The front rim of a drum, up to 300 N of it, rests above a sliding bar whose flat top is 18 mm wide with 1 mm corner radii, but the deck under the drum's rear is 4 mm higher than that top. This piece makes up the difference and stays on the steel bar for good; measured back from the rear face of the upright foot at the bar's front end, the rim sits close to 0 and the frame's guide can come as near as 47 mm. Drums are pushed forward over it from the deck, and 3,000 pieces a year are needed.

The step is exactly a stock thickness, so a strip of 4 mm S235 sheet, laser-cut, levels the drum without machining its faces.

It is 12 mm wide, which leaves 3 mm on each side of the bar's top for the weld. It is 40 mm long, from the foot back to 7 mm short of the guide at its closest.

A rim pushed forward would catch on a square 4 mm step. The rear end is therefore ground to a 15° ramp that rises from a 0.4 mm edge over 13.4 mm. That leaves about 27 mm of flat next to the foot, where the rim comes to rest.

The part in CadQuery (millimetres):

```python
"""Rim seat. The origin is under the middle of the ramped rear edge; x runs forward, to the foot's rear face at SEAT_L."""

from math import radians, tan
import cadquery as cq

WHEEL_D = 125
SHEET = 2
LUG_D = 37
DECK_Z = (WHEEL_D + LUG_D) / 2  # underside
GUIDE = 22
GUIDE_Z = DECK_Z - GUIDE / 2
SLIDE = 18
SEAT_W, SEAT_L = 12, 40  # packs the slide up to the deck's level, so that the drum stands flat
SEAT_Z = GUIDE_Z + SLIDE / 2
SEAT_H = DECK_Z + SHEET - SEAT_Z
RAMP_ANGLE, RAMP_LAND = 15, 0.4  # lead-in for the drum's rim


def ramp(thick):
    """The wedge that a lead-in takes off a wall: from its land at the origin, along x and up to the wall's face."""
    length = (thick - RAMP_LAND) / tan(radians(RAMP_ANGLE))
    return cq.Workplane("XZ").polyline([(0, RAMP_LAND), (length, thick), (0, thick)]).close()


seat = (
    cq.Workplane("XY")
    .box(SEAT_L, SEAT_W, SEAT_H, centered=(False, True, False))
    .cut(ramp(SEAT_H).extrude(SEAT_W, both=True))
)

result = seat
```
